A lift-out door holds a foam air filter, 220 × 250 mm and 12 mm thick, against its inner face. Design the piece that grips the foam's lower edge; the same piece, turned round, must serve the upper edge.

Heights are from the door's lower edge. The foam runs from 11 to 261 mm. The door is 1.2 mm steel, flush with the cover round it, and stands on the window's sill at height 0. The lower piece must also hook behind that sill, so that the door can tilt out at the top and lift off. Near the top, two latch openings start at height 273 and leave 131.8 mm between them.

Two flat steel bars across the foam's back will be welded from the lower piece to the upper one. The foam must be held firmly but slide out sideways for washing. There are four per chiller, 12,000 a year.

A Z-shaped strip does both jobs. It is 1.21 mm steel, sheared to length and bent twice, with no holes. It is spot welded to the door and coated with it.

The foot lies on the door and is 17 mm wide. At the lower edge 11 mm of that backs the door, and the last 6 mm reach below it, behind the sill. That is the hook, so the door needs no hinge.

The web stands at the foam's edge. The lip leaves 9 mm to the door's face, which squeezes the 12 mm foam by a quarter: enough to grip, while it can still be pulled out along the rail. The lip is 9 mm wide and also gives the bars a flat to be welded to.

At the top the foot reaches height 278, past the start of the latch openings. The length of 128 mm lets it fit between them with 1.9 mm to spare at each end.

The model, in build123d:

```python
"""Filter rail. Holds an edge of the filter; the foot of the lower one hooks behind the window's sill.

Drawn as the lower one: x points up, from 0 at the foam's edge, 11 mm above the door's lower edge.
z = 0 is the door's inner face, and the foam lies toward -z."""

from build123d import *

T = 1.21  # all sheet steel; the inside radius of bends is the same
RAIL_L = 128
RAIL_FOOT = 17
RAIL_LIP = 9
RAIL_GAP = 9


def folded(plane, length, *midline):
    """Bent sheet, reaching half its length to each side of the plane."""
    with BuildPart() as sheet:
        with BuildSketch(plane):
            with BuildLine():
                FilletPolyline(*midline, radius=1.5 * T)
            trace(line_width=T)
        extrude(amount=length / 2, both=True)
    return sheet.part


deep = -RAIL_GAP - T / 2

result = folded(Plane.XZ, RAIL_L, (-RAIL_FOOT, -T / 2), (-T / 2, -T / 2), (-T / 2, deep), (RAIL_LIP, deep))
```
